We need the housing of a worm gearbox that is also part of a welding head's beam: about 130 N·m of bending passes from its front to its rear face, 137 mm apart. Datum: front face for y, worm axis height for z, motor axis for x.

The worm lies along y at x −32, z 0, in 6201 bearings (32 × 10 mm) at y 7–17 and 127–137; it goes in from the rear. The wheel, 83 mm across and 14 mm thick, turns about an upright axis at (16, 72), with its lower 6002 bearing (32 × 9 mm) at z −37 to −28. A 10 mm lid lands at z 22: M5 at x ±57, y 26 and 114; 5 mm dowels at x −57, y 44 and 96.

Front flange: M8 at x ±56, z −24 and 28; dowels at x ±56, z 2. Rear case: M6 at x ±56, z −33 and 26; dowels at x ±30, z −34.5.

It holds grease and sheds about 80 W. Fifty yearly.

Bending, grease and heat in one piece call for a closed aluminium box. At 50 a year I sand-cast it in A356 round one core and machine four sides; milling it solid would waste more than half of the block, and a die would cost too much.

Both worm seats are bored from the rear in one line. The front one is blind, with 4.8 mm of wall left, so it needs no seal. Above the lid's landing the front wall is 17 mm thick and rises to z 42, because the upper M8 screws sit there. The rear wall is 14 mm there and rises to z 32. Below, both are 6 mm thicker, which gives the lid its ledge.

Inside, the wall beside the wheel is at x 59, 1.6 mm from its rim. The two corners there have a 36 mm radius: they clear the wheel and leave metal for the lid's screws. As cast, 1.6 mm is not enough: a sand-cored wall can lie 1.5 mm or more out of place and touch the wheel. So this wall and its two corners must be cast with 3 mm to spare and milled to size from above, in the set-up that bores the 6002 seat. The opposite wall is 17 mm thick and takes screws and dowels.

Five drafted grooves on each side, 3.5 mm deep, leave cooling ribs.

CAD program (FreeCAD, mm):

```python
"""Gear housing."""

import math

import FreeCAD as App
import Part
from FreeCAD import Vector

LEAD_IN = 0.5
DRILL_POINT = 0.3  # height of a 118 degree point, in diameters
PITCH = {3: 0.5, 4: 0.7, 5: 0.8, 6: 1, 8: 1.25, 10: 1.5, 12: 1.75}
TAP_DRILL = {3: 2.5, 4: 3.3, 5: 4.2, 6: 5, 8: 6.8, 10: 8.5, 12: 10.2}
BEARING = {708: (8, 22, 7), 6002: (15, 32, 9), 6004: (20, 42, 12), 6200: (10, 30, 9), 6201: (12, 32, 10)}  # 708: angular contact
SEAT = {number: round(outer + 0.01, 2) for number, (_, outer, _) in BEARING.items()}  # H7: the outer rings slide in
END_FLOAT = 0.2  # one seat of each shaft is this much deeper than its bearing
DOWEL_D = 5
DOWEL_HOLE = 8
FLANGE_SCREWS = [(x, z) for x in (-56, 56) for z in (-24, 28)]
FLANGE_DOWELS = [(-56, 2), (56, 2)]
GEAR_W, GEAR_L, GEAR_BOTTOM, GEAR_TOP, GEAR_BEVEL = 134, 137, -42, 22, 5
GEAR_FRONT_T, GEAR_FRONT_TOP, GEAR_REAR_T, GEAR_COVER_T = 17, 42, 14, 10
GEAR_ROOM_X, GEAR_FLOOR, GEAR_ROOM_R, GEAR_LEDGE = (-50, 59), -28, (5, 36), 6  # the cover lands on the ledge all round
RIB_GAP, RIB_DEPTH, RIB_LEVELS = 6.6, 3.5, (-31, -21, -11, -1, 9)
SPUR_MODULE = 0.8
PINION_TEETH = 20
SPUR_TEETH = 60
WORM_CENTRES = 48
WORM_X = -SPUR_MODULE * (PINION_TEETH + SPUR_TEETH) / 2
OUTPUT_X, OUTPUT_Y = WORM_X + WORM_CENTRES, 72
WORM_START = GEAR_FRONT_T - BEARING[6201][2]
WORM_FLOOR = WORM_START - END_FLOAT
GEAR_COVER_SCREWS = [(x, y) for x in (-57, 57) for y in (26, 114)]
GEAR_COVER_DOWELS = [(-57, 44), (-57, 96)]
DECK = GEAR_TOP + GEAR_COVER_T
CASE_SCREWS = [(x, z) for x in (-56, 56) for z in (-33, 26)]
CASE_DOWELS = [(-30, -34.5), (30, -34.5)]
X, Y, Z = Vector(1, 0, 0), Vector(0, 1, 0), Vector(0, 0, 1)


def facing(way, hole, *points):
    """Copies of a hole at places on a face that looks along way."""
    turn = App.Rotation(Z, way)
    return [hole.transformed(App.Placement(Vector(*point), turn).toMatrix()) for point in points]


def block(x, y, z):
    """A box between the given limits."""
    return Part.makeBox(x[1] - x[0], y[1] - y[0], z[1] - z[0], Vector(x[0], y[0], z[0]))


def bore(*sizes, lead=0, point=False):
    """A hole of (diameter, depth) steps below the face."""
    parts, top = [], 0
    for d, depth in sizes:
        parts.append(Part.makeCylinder(d / 2, depth - top, Vector(0, 0, -depth)))
        top = depth
    if lead:
        mouth = sizes[0][0] / 2
        parts.append(Part.makeCone(mouth, mouth + lead, lead, Vector(0, 0, -lead)))
    if point:
        tip = DRILL_POINT * d
        parts.append(Part.makeCone(0, d / 2, tip, Vector(0, 0, -top - tip)))
    if len(parts) == 1:
        return parts[0]
    return parts[0].multiFuse(parts[1:]).removeSplitter()


def tapped(size, depth, through=False):
    if through:
        return bore((size, depth))
    return bore((size, depth), (TAP_DRILL[size], depth + 3 * PITCH[size]), point=True)


def dowel_hole(d):
    return bore((d, DOWEL_HOLE), lead=0.3, point=True)


def gear_room():
    """The room inside the gear housing, seen from above."""
    (x0, x1), (r0, r1) = GEAR_ROOM_X, GEAR_ROOM_R
    y0, y1 = GEAR_FRONT_T + GEAR_LEDGE, GEAR_L - GEAR_REAR_T - GEAR_LEDGE
    corners = [(x0 + r0, y0 + r0, r0, 180), (x1 - r1, y0 + r1, r1, 270),
               (x1 - r1, y1 - r1, r1, 0), (x0 + r0, y1 - r0, r0, 90)]
    arcs = [Part.makeCircle(r, Vector(x, y, GEAR_FLOOR), Z, a, a + 90) for x, y, r, a in corners]
    edges = []
    for arc, following in zip(arcs, arcs[1:] + arcs[:1]):
        edges += [arc, Part.makeLine(arc.Vertexes[-1].Point, following.Vertexes[0].Point)]
    return Part.Face(Part.Wire(edges))


def gear_room_solid(top):
    room = gear_room().extrude(Z * (top - GEAR_FLOOR))
    return room.makeFillet(3, [e for e in room.Edges if e.BoundBox.ZMax < GEAR_FLOOR + 0.01])


def gear_end_view():
    """The housing's outline seen from the front, with bevelled lower edges."""
    half = GEAR_W / 2
    return [(-half, GEAR_FRONT_TOP), (-half, GEAR_BOTTOM + GEAR_BEVEL), (GEAR_BEVEL - half, GEAR_BOTTOM),
            (half - GEAR_BEVEL, GEAR_BOTTOM), (half, GEAR_BOTTOM + GEAR_BEVEL), (half, GEAR_FRONT_TOP)]


def gear_grooves():
    """The drafted grooves between the cast cooling ribs."""
    length = GEAR_L - GEAR_FRONT_T - 8
    wide = RIB_GAP / 2
    narrow = wide - RIB_DEPTH * math.tan(math.radians(12))
    reach = length / 2 - wide
    section = [Vector(-wide, -reach, 0), Vector(wide, -reach, 0),
               Vector(narrow, -reach, RIB_DEPTH), Vector(-narrow, -reach, RIB_DEPTH)]
    middle = Part.Face(Part.makePolygon(section + section[:1])).extrude(Y * (2 * reach))
    end = Part.makeCone(wide, narrow, RIB_DEPTH, Vector(0, reach, 0), Z, 180)
    groove = middle.multiFuse([end, end.rotated(Vector(0, 0, 0), Z, 180)]).removeSplitter()
    groove = groove.makeFillet(2.2, [e for e in groove.Edges if e.BoundBox.ZMin > RIB_DEPTH - 0.01])
    return [groove.transformed(App.Placement(Vector(side * GEAR_W / 2, GEAR_FRONT_T + length / 2, z),
                                             App.Rotation(Y, -side * 90)).toMatrix())
            for side in (-1, 1) for z in RIB_LEVELS]


rear_wall, foot = GEAR_L - GEAR_REAR_T, BEARING[6002][2] + END_FLOAT
outline = [Vector(x, 0, z) for x, z in gear_end_view()]
housing = Part.Face(Part.makePolygon(outline + outline[:1])).extrude(Y * GEAR_L)
housing = housing.cut(block((-GEAR_W, GEAR_W), (GEAR_FRONT_T, GEAR_L + 1), (DECK, GEAR_FRONT_TOP + 1)))
housing = housing.cut(block((-GEAR_W, GEAR_W), (GEAR_FRONT_T, rear_wall), (GEAR_TOP, DECK + 1)))
housing = housing.cut(gear_room_solid(GEAR_TOP))
housing = housing.cut(gear_grooves())

holes = facing(Y, bore((SEAT[6201], GEAR_L - WORM_FLOOR), (24, GEAR_L - WORM_FLOOR + 2), lead=LEAD_IN), (WORM_X, GEAR_L, 0))
holes += facing(Z, bore((SEAT[6002], foot), (24, foot + 1)), (OUTPUT_X, OUTPUT_Y, GEAR_FLOOR))
holes += facing(Z, tapped(5, 12), *[(x, y, GEAR_TOP) for x, y in GEAR_COVER_SCREWS])
holes += facing(Z, dowel_hole(DOWEL_D), *[(x, y, GEAR_TOP) for x, y in GEAR_COVER_DOWELS])
for x, z in FLANGE_SCREWS:
    holes += facing(-Y, tapped(8, GEAR_FRONT_T, through=z > GEAR_TOP), (x, 0, z))
holes += facing(-Y, dowel_hole(DOWEL_D), *[(x, 0, z) for x, z in FLANGE_DOWELS])
for x, z in CASE_SCREWS:
    holes += facing(Y, tapped(6, GEAR_REAR_T, through=z > GEAR_TOP), (x, GEAR_L, z))
holes += facing(Y, dowel_hole(DOWEL_D), *[(x, GEAR_L, z) for x, z in CASE_DOWELS])

result = housing.cut(holes).removeSplitter()
Part.show(result)
```
